The rotor of a drone motor ends below in a bare steel yoke, 91 mm outside and 87.6 mm inside, with 42 magnets glued inside it; the open edge needs a finish that also keeps a loosened magnet from dropping out. With the yoke's lower edge as datum, the magnets start 2 mm above it and their inner faces lie on an 84 mm circle, round a fixed 83 mm stator. A fixed base plate, 84 mm across, has its top face 7.5 mm below the datum. The rotor turns at up to 5,500 rpm in dust and spray, and 480 motors are built a year.

To hold back a magnet, something must reach under it without touching the stator. A ring with an 85 mm bore does both: it covers 1.25 mm of the magnets' thickness and clears the stator by 1 mm all round.

The ring is 6061-T6, which is light and doesn't short the magnets' field as steel would. It is turned from tube and parted off. At 5,500 rpm its rim moves at 26 m/s, so the hoop stress is only 2,700 x 26² = 1.8 MPa.

An 87.5 mm spigot enters the yoke by 1.8 mm, with 0.1 mm on the diameter for adhesive, and ends 0.2 mm short of the magnets. A small chamfer leads it in. Below the yoke the ring keeps the 91 mm outside and is 5 mm high, which leaves 2.5 mm above the base plate.

The model, in CadQuery:

```python
"""Bell ring. Z = 0 is the underside of the motor's base; the yoke's lower edge, the datum, is at z = 10."""

import cadquery as cq

BOND = 0.1  # glue gap, on the diameter
STACK = (12, 25)
BELL_D = 91
YOKE_ID = 87.6
YOKE = (10, 28)
BELL_RING_Z = 5


def turned(*points):
    """Revolves a half section, given as (diameter, position along the axis)."""
    corners = [(d / 2, s) for d, s in points]
    return cq.Workplane("XZ").polyline(corners).close().revolve(360, (0, 0), (0, 1))


YOKE_SEAT = YOKE_ID - BOND
RING_TURNED = [(YOKE_SEAT - 2.5, BELL_RING_Z), (BELL_D, BELL_RING_Z), (BELL_D, YOKE[0]), (YOKE_SEAT, YOKE[0]), (YOKE_SEAT, STACK[0] - 0.5),
               (YOKE_SEAT - 0.6, STACK[0] - 0.2), (YOKE_SEAT - 2.5, STACK[0] - 0.2)]

result = turned(*RING_TURNED)
```
